Lid of a vacuum pump's cabinet, released without tools for routine checks. Positions are x/y in mm from the cabinet's centre, x to the rear, y to the left seen from the front.

- It covers 705 x 400 and lies on the panels' 1.2 mm top flanges.
- Eight push latches go through it into those flanges, at ±130/±190 and ±340/±171. Their barbs are 6.8 across; they grip 4.8, flange included.
- The pump sways on rubber, and passes through with its inlet pipe at 296/-130 (42.4, with a 55 rim above) and two lifting posts at 15/55 and 296/55 (21.9 across corners). Above the lid, the posts carry M12 eye bolts with rings 50 across, and the inlet a clamp with a wing nut, wider than its rim.
- Extraction duct at 296/130, bore 48.4; its flange needs four M4 threads on a 75 circle, at 45°.
- The pendant's thumb screw needs an M4 thread at -341/-97. Its 6.5 cable comes up near the front edge at y -138.
- Hands touch every edge.
- Yearly need: 1,500.

The lid has to be light, safe to handle and clear of the parts that stick through it. I cut it by laser from 1.2 mm DC01, hem all four sides, brush it and powder-coat it; 1,500 a year would not pay for press tools.

The open hems are three sheets high, 6.6 mm wide at the ends and 5.6 mm on the long sides. They stiffen the edge and turn the cut edge under, away from hands. Their 3.6 mm plus the 1.2 mm flange is exactly the latches' grip. The latch holes are 7 mm, so the barbs pass the top sheet and snap only into the panels. At y ±190, though, the barbs reach 193.4, exactly where a 6.6 mm hem would end, and would rub there. So the long sides' hems are only 5.6 mm wide, which leaves 1 mm.

A 61 mm hole lets the inlet's rim through with 3 mm all round and leaves 9.3 mm round the pipe. The posts get 38 mm holes, 8 mm clear of their corners. The eye bolts' rings and the inlet's clamp don't pass these holes, so they come off before the lid. That takes no tools as long as the eye bolts are screwed home by hand, without thread lock. The cable's notch is open at the front edge, so the lid lifts away from it. Hands also meet the notch's edges, some 5 mm of bare cut edge at each corner, between the hems, and the 50 mm of hem lip from the notch to the nearer corner. Left square, these could cut, so they are broken by 0.3 mm like the rest. Of the holes, only the clinch nuts' stay square, as the nuts need.

In 1.2 mm sheet an M4 thread would have under two turns, so 5.4 mm holes take clinch nuts.

CAD program (FreeCAD, mm):

```python
"""Top cover. Origin: the middle of its upper face."""

import math
import FreeCAD as App
import Part
from FreeCAD import Vector

X, Y, Z = Vector(1, 0, 0), Vector(0, 1, 0), Vector(0, 0, 1)
BOTH = (-1, 1)
CLINCH_HOLE = 5.4
EDGE_BREAK, SHORT_EDGE = 0.3, 20  # the break, and the length round a hole up to which it stays square
LENGTH = 705
WIDTH = 400
SHEET, HEM_W = 1.2, 6.6
SIDE_HEM_W = 5.6  # on the long sides, 1 clear of the latches' barbs
LATCH_CLEAR = 7
SIDE_LATCH, END_LATCH = (130, 190), (340, 171)
INLET_X = 296
INLET_Y = -130
INLET_HOLE = 61
VENT_X = 296
VENT_Y = 130
VENT_D = 50.8
VENT_PCD = 75
EYE_X = (15, 296)
EYE_HOLE = 38
CABLE_X = -340
CABLE_Y = -138
CABLE_NOTCH = 10
PUMP_Y = 55
PENDANT_Y = -97
THUMB_X = -341


def corners(x, y):
    return [(a * x, b * y) for a in BOTH for b in BOTH]


def circle_of(d, count, start=45, centre=(0, 0)):
    turns = [math.radians(start + 360 * i / count) for i in range(count)]
    return [(centre[0] + d / 2 * math.cos(a), centre[1] + d / 2 * math.sin(a)) for a in turns]


LATCHES = [*corners(*SIDE_LATCH), *corners(*END_LATCH)]
VENT_SCREWS = circle_of(VENT_PCD, 4, centre=(VENT_X, VENT_Y))


def drill(d, places):
    """Cutters for holes through the sheet."""
    return [Part.makeCylinder(d / 2, SHEET, Vector(x, y, -SHEET)) for x, y in places]


def hem(start, end, out, wide, flat, size):
    """An open hem under the top cover's edge, with the top sheet as far in as flat; both its ends are broken by so much."""
    r = 1.5 * SHEET

    def at(u, v):
        return start + out * u - Z * v

    top = [at(-r, SHEET), at(-r, 0)]
    if flat > r:
        top[1:1] = [at(-flat, SHEET), at(-flat, 0)]
    section = Part.Wire([
        Part.Arc(at(-r, 0), at(0, r), at(-r, 2 * r)).toShape(),
        Part.makeLine(at(-r, 2 * r), at(-wide, 2 * r)),
        Part.makeLine(at(-wide, 2 * r), at(-wide, 2 * SHEET)),
        Part.makeLine(at(-wide, 2 * SHEET), at(-r, 2 * SHEET)),
        Part.Arc(at(-r, 2 * SHEET), at(-SHEET, r), at(-r, SHEET)).toShape(),
        *[Part.makeLine(p, q) for p, q in zip(top, top[1:])],
    ])
    flange = Part.Face(section).extrude(end - start)
    middle = (start + end) * 0.5
    half = (end - start).Length / 2
    ends = [
        e for e in flange.Edges
        if (e.CenterOfMass - middle).Length > half - 0.01 and e.Length > 1.1 * SHEET
    ]
    return flange.makeChamfer(size, ends)


a, b = LENGTH / 2, WIDTH / 2
r = 1.5 * SHEET
side = HEM_W + 0.4  # the end hems stop so far from the long edges; the sheet beyond is made with the long hems, so that its bare ends are broken with theirs
cover = Part.makeBox(LENGTH - 2 * r, WIDTH - 2 * side, SHEET, Vector(r - a, side - b, -SHEET))
hems = []
for s in BOTH:
    hems.append(hem(Vector(r - a, s * b, 0), Vector(a - r, s * b, 0), Y * s, SIDE_HEM_W, side, EDGE_BREAK))
    hems.append(hem(Vector(s * a, side - b, 0), Vector(s * a, b - side, 0), X * s, HEM_W, r, EDGE_BREAK))
cover = cover.multiFuse(hems).removeSplitter()

# cable notch, open at the edge
w = CABLE_NOTCH / 2
p1 = Vector(-a - w, CABLE_Y - w, 0)
p2 = Vector(CABLE_X, CABLE_Y - w, 0)
p3 = Vector(CABLE_X, CABLE_Y + w, 0)
p4 = Vector(-a - w, CABLE_Y + w, 0)
notch = Part.Wire([
    Part.makeLine(p1, p2),
    Part.Arc(p2, Vector(CABLE_X + w, CABLE_Y, 0), p3).toShape(),
    Part.makeLine(p3, p4),
    Part.makeLine(p4, p1),
])
cover = cover.cut(Part.Face(notch).extrude(Z * (-3 * SHEET)))

holes = [
    *drill(INLET_HOLE, [(INLET_X, INLET_Y)]),
    *drill(VENT_D - 2 * SHEET, [(VENT_X, VENT_Y)]),
    *drill(EYE_HOLE, [(x, PUMP_Y) for x in EYE_X]),
    *drill(LATCH_CLEAR, LATCHES),
    *drill(CLINCH_HOLE, [*VENT_SCREWS, (THUMB_X, PENDANT_Y)]),
]
cover = cover.cut(holes).removeSplitter()


def is_in_notch(edge):
    """The cable notch's edges on both faces of the sheet, round the hem to its lip."""
    c = edge.CenterOfMass
    return edge.Length > 1.1 * SHEET and c.x < CABLE_X + w and abs(c.y - CABLE_Y) < w + 0.01


def is_broken(edge):
    """Hem lips and holes. The smallest holes stay square, as clinch nuts need them."""
    if edge.Length <= SHORT_EDGE:
        return False
    if isinstance(edge.Curve, Part.Circle):
        return True
    c = edge.CenterOfMass
    return abs(abs(c.x) - (a - HEM_W)) < 0.01 or abs(abs(c.y) - (b - SIDE_HEM_W)) < 0.01


cover = cover.makeChamfer(EDGE_BREAK, [e for e in cover.Edges if is_in_notch(e)])
cover = cover.makeChamfer(EDGE_BREAK, [e for e in cover.Edges if is_broken(e)])

result = cover
Part.show(result)
```
